- Lower front member of a rolling sink cabinet, under the doors.
- Spans 849.2 mm between two posts. An M5 screw projects 10 mm from each post on the rail's centre line, 12.7 mm from its front and underside.
- Positions from the left end:
  - a crossbar with an M5 threaded end butts against the back at 424.6
  - two floor ledges on the back, 4.8 mm screws at 134.6, 274.6, 574.6, 714.6
  - brace plates in front, 4.8 mm screws at 17.6, 42.6, 806.6, 831.6
  - castor plates below, 4.8 mm screws at 28.6, 64.6, 784.6, 820.6
- All screws lie on the centre lines of their faces.
- Doors pass 29.4 mm above the underside.
- Load: a 170 N water can sliding over the middle.
- Splashed. 500 a year.

Screws come into this rail from the front, back, below and both ends, so it needs metal in the middle as well as at the walls. An extruded 6063-T6 bar, 25.4 mm square with 2 mm walls and a central boss, gives both, and leaves 4 mm under the doors. It is sawn, drilled, tapped and anodised.

The boss carries a 4.2 mm port, tapped M5 for 14 mm at each end. The first plate screw, at 17.6 mm, stays clear of that thread. Front and bottom screws are staggered by at least 11 mm, so they don't meet inside.

The crossbar's screw enters through a 9 mm hole in the front and seats deep in the bar. All other holes are 3.8 mm pilots.

With 170 N at mid-span the moment is 170 x 849/4 = 36 N·m, which gives about 26 MPa and 1.7 mm of sag, away from the doors.

CAD program (FreeCAD, mm):

```python
"""Bottom front rail, along +Z from its left end; +X is its underside and +Y its back."""

import FreeCAD as App
import Part
from FreeCAD import Vector

BAR, BAR_R, WALL = 25.4, 1, 2
GROOVE, GROOVE_DEPTH = 6.6, 6  # groove in the back, for panels in other bars of this section; empty here
PORT, SLIT, TAP, TAP_DEPTH = 4.2, 2.1, 5, 14  # screw port for M5
ACCESS, CLEAR = 9, 5.5
HALF = BAR / 2
SEAT = HALF - GROOVE_DEPTH - WALL
RIGHT = 0
GROOVED = 90
PLAIN = 270
PILOT_48 = 3.8
PILOT_DEPTH = 20  # tapping screws bite in the wall (at the back, in the groove's floor) and in the port's boss
WIDTH = 900
IN_X = WIDTH / 2 - BAR
LENGTH = 2 * IN_X
PLATE_HOLES = (43, 68)
GUSSET_HOLES = (54, 90)
SIDES = (-1, 1)
LEDGE_X = 220
LEDGE_PITCH = 140
LEDGE_SCREWS = [s * LEDGE_X + k * LEDGE_PITCH / 2 for s in SIDES for k in SIDES]


def from_ends(length, distances):
    return [z for d in distances for z in (d - BAR, length - d + BAR)]


PILOTS = (
    [(RIGHT, z) for z in from_ends(LENGTH, GUSSET_HOLES)]
    + [(PLAIN, z) for z in from_ends(LENGTH, PLATE_HOLES)]
    + [(GROOVED, IN_X + x) for x in LEDGE_SCREWS]
)


def bore(face, z, d, depth):
    """A cylinder going into the bar from one of its faces."""
    cylinder = Part.makeCylinder(d / 2, depth, Vector(HALF, 0, z), Vector(-1, 0, 0))
    return cylinder.rotated(Vector(0, 0, 0), Vector(0, 0, 1), face)


def rounded_bar(side, radius, length):
    box = Part.makeBox(side, side, length, Vector(-side / 2, -side / 2, 0))
    upright = [e for e in box.Edges if abs(e.tangentAt(e.FirstParameter).z) > 0.9]
    return box.makeFillet(radius, upright)


def profile(length):
    outer = rounded_bar(BAR, BAR_R, length)
    inner = rounded_bar(BAR - 2 * WALL, 0.5, length)
    groove_walls = Part.makeBox(
        GROOVE + 2 * WALL, HALF - SEAT, length, Vector(-GROOVE / 2 - WALL, SEAT, 0)
    )
    boss_r = PORT / 2 + WALL
    arc = Part.Arc(Vector(-boss_r, 0, 0), Vector(0, -boss_r, 0), Vector(boss_r, 0, 0))
    sides = Part.makePolygon([
        Vector(boss_r, 0, 0),
        Vector(boss_r, SEAT, 0),
        Vector(-boss_r, SEAT, 0),
        Vector(-boss_r, 0, 0),
    ])
    boss = Part.Face(Part.Wire([arc.toShape()] + sides.Edges)).extrude(Vector(0, 0, length))
    groove = Part.makeBox(
        GROOVE, 2 * GROOVE_DEPTH, length, Vector(-GROOVE / 2, HALF - GROOVE_DEPTH, 0)
    )
    port = Part.makeCylinder(PORT / 2, length)
    slit = Part.makeBox(SLIT, HALF, length, Vector(-SLIT / 2, 0, 0))
    walls = outer.cut(inner).fuse(groove_walls).fuse(boss).removeSplitter()
    return walls.cut(groove).cut(port).cut(slit).removeSplitter()


rail = profile(LENGTH)

# the screw's head bears under the groove's floor
rail = rail.cut(bore(PLAIN, IN_X, ACCESS, HALF + SEAT)).cut(bore(PLAIN, IN_X, CLEAR, BAR))

for face, z in PILOTS:
    rail = rail.cut(bore(face, z, PILOT_48, PILOT_DEPTH))

rail = rail.cut(Part.makeCylinder(TAP / 2, TAP_DEPTH))
rail = rail.cut(Part.makeCylinder(TAP / 2, TAP_DEPTH, Vector(0, 0, LENGTH - TAP_DEPTH)))

result = rail.removeSplitter()
Part.show(result)
```
